This piece closes the top of an underwater vehicle's mast and carries a clear cap with the electronics under it. Heights count from its underside.

Below is a flat mast top, 125 mm across with an 80 mm opening, at height 2. It has four M5 threads on a 90 mm circle and two face O-rings lying between 100 and 119 mm diameter. The cap has a 160 mm bore up to height 10, then 156 mm up to an inner shoulder at height 30, which is open inside 140 mm. Six radial M4 screws hold it at height 6.

Inside go a 56 mm antenna (8 mm cable stem, three M4 threads on a 38 mm circle) and a ring-shaped lamp board on four M3 posts on a 110 mm circle, each with its lead. The sea presses with 2.01 MPa, and a hand may push the cap sideways with 300 N. Ten a year.

The sea pushes the cap down with 2.01 × π/4 × 156² = 38 kN, so the head is first of all a seat. Its rim at height 30 meets the cap's shoulder over about 3,180 mm², which puts 12 MPa on the plastic.

It is turned from 6061 from both sides. The outside is stepped: the cap's screws enter a 159.8 mm land, and two O-rings lie above it on 155.8 mm. As fitted they measure 157.4 mm, so they pass the screw holes in the cap's 160 mm bore without touching.

Underneath, a recess 2 mm deep centres the head on the mast and gives the face seals a flat. The four M5 pass inside those seals, so their holes stay dry.

A 10 mm deck spans the middle. The antenna is screwed to it from below, with a 16 mm hole for its stem and a 10 mm one for the lamp's lead. The post threads are blind, in the thicker metal outside the deck.

CAD program (CadQuery, mm):

```python
"""Mast head."""

import math
import cadquery as cq

JOINT_ANGLES = range(0, 360, 60)
CAP_RING = (147.5, 3.55)
GROOVE = {5.3: (7.2, 4.3), 3.55: (4.8, 2.85), 2.65: (3.2, 2.2), 1.8: (2.5, 1.4)}
MAST_D = 125
MAST_BORE = 80
NECK_RECESS = 2
NECK_SCREW = (5, 30)
NECK_SCREW_R = 45
CAP_D = 176
CAP_WALL = 18  # for 20 bar
HEAD_D, HEAD_T, HEAD_FIT, HEAD_SCREW, HEAD_SCREW_AT = 160, 24, 0.2, (4, 16), 6
HEAD_SEAL_D, HEAD_LAND, HEAD_GROOVES, HEAD_RIM, HEAD_DECK_T = 156, 9.5, (14.5, 22), 30, 10  # stepped, so that the O-rings pass the cap's screw holes untouched
HEAD_HOLE, STROBE_HOLE, STROBE_HOLE_R = 16, 10, 34
GNSS_SCREW = (4, 16)
GNSS_SCREW_R = 19
STROBE_SCREW_R = 55
PITCH = {3: 0.5, 4: 0.7, 5: 0.8, 6: 1, 8: 1.25}
CLEAR = {3: 3.4, 4: 4.5, 5: 5.5, 6: 6.6, 8: 9}
CORE = {3: 2.5, 4: 3.3, 5: 4.2, 6: 5, 8: 6.8}
TAN30 = math.tan(math.radians(30))


def groove_root(d, ring):
    return d - 2 * GROOVE[ring[1]][1]


def ring_groove(d, ring, z):
    """The cutter of an O-ring groove in a spigot that goes into a bore d."""
    return cq.Workplane("XY", origin=(0, 0, z)).circle((d + 1) / 2).circle(groove_root(d, ring) / 2).extrude(GROOVE[ring[1]][0])


def tap_depths(d, engaged):
    """Depth of the thread and of the core hole for a screw that goes in so far."""
    return round(engaged + 1.6 * PITCH[d], 1), round(engaged + 3.3 * PITCH[d], 1)


def tapped(places, d, engaged):
    """The cutter of tapped holes, down from each place."""
    thread, drilled = tap_depths(d, engaged)
    core = places.circle(CORE[d] / 2).extrude(-drilled)
    return places.circle(d / 2).extrude(-thread).union(core)


HEAD_SCREW_IN = HEAD_SCREW[1] - (CAP_D - HEAD_D) / 2
HEAD_ROOF, HEAD_RIM_BORE = HEAD_T - HEAD_DECK_T, CAP_D - 2 * CAP_WALL
STROBE_POST = (3, 8, 6)  # thread, height, stud

land, r, recess = (HEAD_D - HEAD_FIT) / 2, (HEAD_SEAL_D - HEAD_FIT) / 2, (MAST_D + HEAD_FIT) / 2
head = (
    cq.Workplane("XZ")
    .polyline([
        (HEAD_HOLE / 2, HEAD_ROOF), (MAST_BORE / 2, HEAD_ROOF), (MAST_BORE / 2, NECK_RECESS), (recess, NECK_RECESS),
        (recess, 0), (land, 0), (land, HEAD_LAND), (r, HEAD_LAND),
        (r, HEAD_RIM - 1 / TAN30), (r - 1, HEAD_RIM), (HEAD_RIM_BORE / 2, HEAD_RIM), (HEAD_RIM_BORE / 2, HEAD_T), (HEAD_HOLE / 2, HEAD_T),
    ])
    .close()
    .revolve(360, (0, 0, 0), (0, 1, 0))
)
for z in HEAD_GROOVES:
    head = head.cut(ring_groove(HEAD_SEAL_D, CAP_RING, z))

head_screw = tapped(cq.Workplane("YZ", origin=(land, 0, HEAD_SCREW_AT)), HEAD_SCREW[0], HEAD_SCREW_IN)
for a in JOINT_ANGLES:
    head = head.cut(head_screw.rotate((0, 0, 0), (0, 0, 1), a))

deck = cq.Workplane("XY", origin=(0, 0, HEAD_T))
head = (
    head
    .cut(deck.polarArray(NECK_SCREW_R, 0, 360, 4).circle(CLEAR[NECK_SCREW[0]] / 2).extrude(-HEAD_T))
    .cut(deck.polarArray(GNSS_SCREW_R, 0, 360, 3).circle(CLEAR[GNSS_SCREW[0]] / 2).extrude(-HEAD_T))
    .cut(deck.pushPoints([(STROBE_HOLE_R, 0)]).circle(STROBE_HOLE / 2).extrude(-HEAD_T))
    .cut(tapped(deck.polarArray(STROBE_SCREW_R, 45, 360, 4), STROBE_POST[0], STROBE_POST[2]))
)

result = head
```
